- Closes the gap between a guide block's leg and the rail's side, from below, against coolant and grit.
- y from the rail's centreline, z from the block's underside. The rail's side is at y 22.5.
- Seat along body and end caps, 179.8 mm in all: a rebate out to y 28.5, and above its 1 mm high ledge a slot from z 1 to 2.2, out to y 30.5.
- A steel strip, 5.5 × 0.5 × 179 mm, stiffens the seal. It lies under the slot's roof from y 24.9 to 30.4.
- Each cap has a hook under the seal's end: y 25.2 to 28.6, z 0.2 to 1, 5 mm long.
- At each end the seal meets the 45° lip of another seal that wipes the rail's outline.
- Must come out by hand toward the rail's place, caps on.
- Grease, coolant, 0 to 70 °C; 40,000 a year.

NBR withstands grease and coolant, and it is moulded straight onto the steel strip, so the two go in and out as one.

The lip leans down and inward at 45°, 0.85 mm thick, and presses 0.3 mm on the rail. A groove behind it lets it bend. The heel stands against the rebate's wall and takes the lip's push.

No screw holds the seal. The strip's outer 0.8 mm is left bare and enters the slot. Beside it a small rubber ridge is squeezed 0.2 mm on the ledge, which seals the slot and clamps the strip to its roof. A pull toward the channel frees it.

Notches at the ends, 5.4 mm long, take the caps' hooks. The lip runs on past the caps and is cut at 45°, so that it meets the end seal's lip in a mitre and leaves no open corner.

CAD program (build123d, mm):

```python
"""Bottom seal. Here x runs across from the rail's centreline (the brief's y), y up from the block's underside (the brief's z), and z along the rail from the block's middle."""

from build123d import *

FIT = 0.1  # clearance a side of mouldings in their seats
RAIL_W = 45
BODY_L = 139.8
REBATE_Y, REBATE_H = 28.5, 2.2  # for the bottom seal
SLOT_Y, SLOT_W = 30.5, 1.2  # holds the bottom seal's edge all along body and caps
TUBE_GAP = 0.4
CAP_L = 20
HOOK_Y = 25.2
HOOK_L = 5
SEAL_T = 3.6
WIPER_FOOT = 0.8
WIPER_REACH = 2
WIPER_PRESS = 0.3
SPINE_L, SPINE_W, SPINE_T, SPINE_BARE = 179, 5.5, 0.5, 0.8
SKIRT_TIP, RIDGE_W, RIDGE_H, RIDGE_PRESS = 1, 0.9, 0.25, 0.2
END = BODY_L / 2
LEDGE_H = REBATE_H - SLOT_W
WIPER_ROOT = WIPER_REACH - WIPER_PRESS  # from the rail
SPINE_AT = Pos(SLOT_Y - FIT - SPINE_W / 2, REBATE_H - SPINE_T / 2)


def make_seal_spine():
    with BuildPart() as spine:
        Box(SPINE_W, SPINE_T, SPINE_L)
    return spine.part


spine, tip, root, end = make_seal_spine(), RAIL_W / 2 - WIPER_PRESS, RAIL_W / 2 + WIPER_ROOT, END + CAP_L
back, skin = SLOT_Y - FIT - SPINE_BARE, LEDGE_H - RIDGE_PRESS + RIDGE_H
with BuildPart() as seal:
    with BuildSketch():  # the lip presses on the rail, and so the heel on the rebate's wall
        Polygon((tip, 0), (tip + SKIRT_TIP, 0), (root, WIPER_REACH - SKIRT_TIP), (root, 0), (REBATE_Y, 0), (REBATE_Y, skin),
                (back, skin), (back, REBATE_H), (root, REBATE_H), (tip, REBATE_H - WIPER_REACH), align=None)
        with Locations((REBATE_Y + FIT, skin)):  # squeezed on the slot's ledge, the ridge seals and clamps the spine to the roof
            Trapezoid(RIDGE_W, RIDGE_H, 45, rotation=180, align=(Align.MAX, Align.MIN))
    extrude(amount=end + SEAL_T, both=True)
    with BuildSketch(Plane.XZ):  # the lip is mitred to the end seals' lips
        Polygon((tip, 0), (back, 0), (back, end), (root, end), (root, end + WIPER_FOOT), (tip, end + WIPER_FOOT + WIPER_REACH), align=None)
        mirror(about=Plane.XZ)
    extrude(amount=REBATE_H, both=True, mode=Mode.INTERSECT)
    with Locations(*[(HOOK_Y, 0, way * end) for way in (1, -1)]):  # notches for the caps' hooks
        Box(REBATE_Y - HOOK_Y, skin, 2 * (HOOK_L + TUBE_GAP), align=(Align.MIN, Align.MIN, Align.CENTER), mode=Mode.SUBTRACT)
    with Locations(SPINE_AT):
        add(spine, mode=Mode.SUBTRACT)

result = seal.part
```
